A wrist that turns without end needs a hollow shaft through its seal, with the gripper's pull rod inside. Its front face, at 0, carries the gripper's head on four M3 screws at 8.7 mm radius, and the head's bore centres on the front 7.7 mm of a 23 mm diameter. Going rearward, an X-ring runs on the same 23 mm diameter about 10 mm back, a 20 x 31 x 5 mm crossed roller bearing lies from 12.5 to 17.5 mm, and a 20 x 27 x 4 mm ball bearing from 26.5 to 30.5 mm. A loose spacer fills the 9 mm between them. A locknut, M20 x 1, clamps them and ends at 38 mm; its M2 set screw stands on the spindle 32.9 mm back. The 8 mm rod slides through the front and needs an X-ring of 1.5 mm section and a plastic guide 3 mm long. Behind it a 16.4 mm nut travels to within 6.2 mm of the face. Sea water at 300 m and the grip push rearward with 1.85 kN. We build 200 a year.

The seal's running surface lies in the sea, so the spindle is stainless steel 316, turned, with the 23 mm journal ground. The journal ends 12.5 mm back in a shoulder that rests on the crossed roller bearing. The 1.85 kN on that ring of about 70 mm² is some 26 MPa. A cone of 20 degrees at the same place leads the journal into its X-ring.

Behind it one 20 mm diameter carries both bearings and ends in the M20 x 1 thread, with a relief before it. The bore is 17 mm, which clears the travelling nut and leaves 1.5 mm of wall, or 0.8 mm under the relief.

The bore stops 6 mm from the front, 0.2 mm beyond the nut's furthest point. That end wall holds the screws in blind holes, so no water gets past their threads. A 10.5 mm pocket, 5 mm deep, takes the rod's X-ring and its guide from the front.

The model, in FreeCAD:

```python
"""Spindle. Hollow wrist spindle; z = 0 is the face that the head is screwed to, and the spindle lies behind it, at negative z. The stations below count forward along the arm, with that face at 135."""

import math
import FreeCAD as App
import Part
from FreeCAD import Vector

WRIST_COLLAR_AT = 108.5
TUBE_SPIGOT_L = 9
ROLLER_BEARING = (20, 31, 5)  # crossed rollers: bore, outside and width
JOURNAL_D = 23
LEAD_IN, LEAD_IN_L = 0.3, 0.8  # 20 degree cone wherever a seal in a bore is entered
ROD_D = 8
WRIST_ROLLER_AT = WRIST_COLLAR_AT + TUBE_SPIGOT_L
SPINDLE_AT, SPINDLE_END, SPINDLE_BORE, SPINDLE_ROOM_END = 97, 135, 17, 129
SPINDLE_THREAD_L, SPINDLE_RELIEF_D, SPINDLE_RELIEF_W = 4, 18.6, 2.15  # M20 x 1; the set screw stands in its relief
ROD_SEAL_AT, ROD_SEAL_D = 130, 10.5
HEAD_SCREW_R, HEAD_SCREW_DEEP = 8.7, 4.5  # four M3


def half_section(*corners):
    """Face of a turned piece from corners (diameter, z); a third figure chamfers that corner."""
    spots = [Vector(c[0] / 2, 0, c[1]) for c in corners]
    points = []
    for k, corner in enumerate(corners):
        if corner[2:]:
            ways = [(spots[n % len(spots)] - spots[k]).normalize() for n in (k - 1, k + 1)]
            points += [spots[k] + way * corner[2] for way in ways]
        else:
            points.append(spots[k])
    return Part.Face(Part.makePolygon(points + points[:1]))


def groove(d, z, width, deep):
    """Corners of a groove in a diameter; a negative depth cuts it into a bore."""
    return [(d, z), (d - 2 * deep, z), (d - 2 * deep, z + width), (d, z + width)]


def lead_in(z):
    """Corners of the cone by which a journal enters its seal."""
    return [(JOURNAL_D, z + LEAD_IN_L), (JOURNAL_D - 2 * LEAD_IN, z)]


def tapped(d, pitch, depth):
    """A blind tapped hole: the thread, and one and a half pitches of core hole under it."""
    core, thread = d - pitch, depth - 1.5 * pitch
    section = half_section((0, 0), (d, 0), (d, -thread), (core, -thread), (core, -depth), (0, -depth - core / 2 * math.tan(math.radians(20))))
    return section.revolve(Vector(0, 0, 0), Vector(0, 0, 1), 360)


def spindle_section():
    z = lambda station: station - SPINDLE_END
    seat, shoulder = ROLLER_BEARING[0], z(WRIST_ROLLER_AT + ROLLER_BEARING[2])
    relief = groove(seat, z(SPINDLE_AT + SPINDLE_THREAD_L), SPINDLE_RELIEF_W, (seat - SPINDLE_RELIEF_D) / 2)
    return half_section((ROD_SEAL_D + 2 * LEAD_IN, 0), (JOURNAL_D, 0, 0.6), *lead_in(shoulder), (seat, shoulder), *relief[::-1], (seat, z(SPINDLE_AT), 0.6),
                        (SPINDLE_BORE, z(SPINDLE_AT), 0.3), (SPINDLE_BORE, z(SPINDLE_ROOM_END)), (ROD_D + 0.2, z(SPINDLE_ROOM_END)), (ROD_D + 0.2, z(ROD_SEAL_AT)),
                        (ROD_SEAL_D, z(ROD_SEAL_AT)), (ROD_SEAL_D, -LEAD_IN_L))


spindle = spindle_section().revolve(Vector(0, 0, 0), Vector(0, 0, 1), 360)
hole = tapped(3, 0.5, HEAD_SCREW_DEEP)
for k in range(4):
    spot = App.Rotation(Vector(0, 0, 1), 90 * k).multVec(Vector(HEAD_SCREW_R, 0, 0))
    spindle = spindle.cut(hole.translated(spot))

result = spindle
Part.show(result)
```
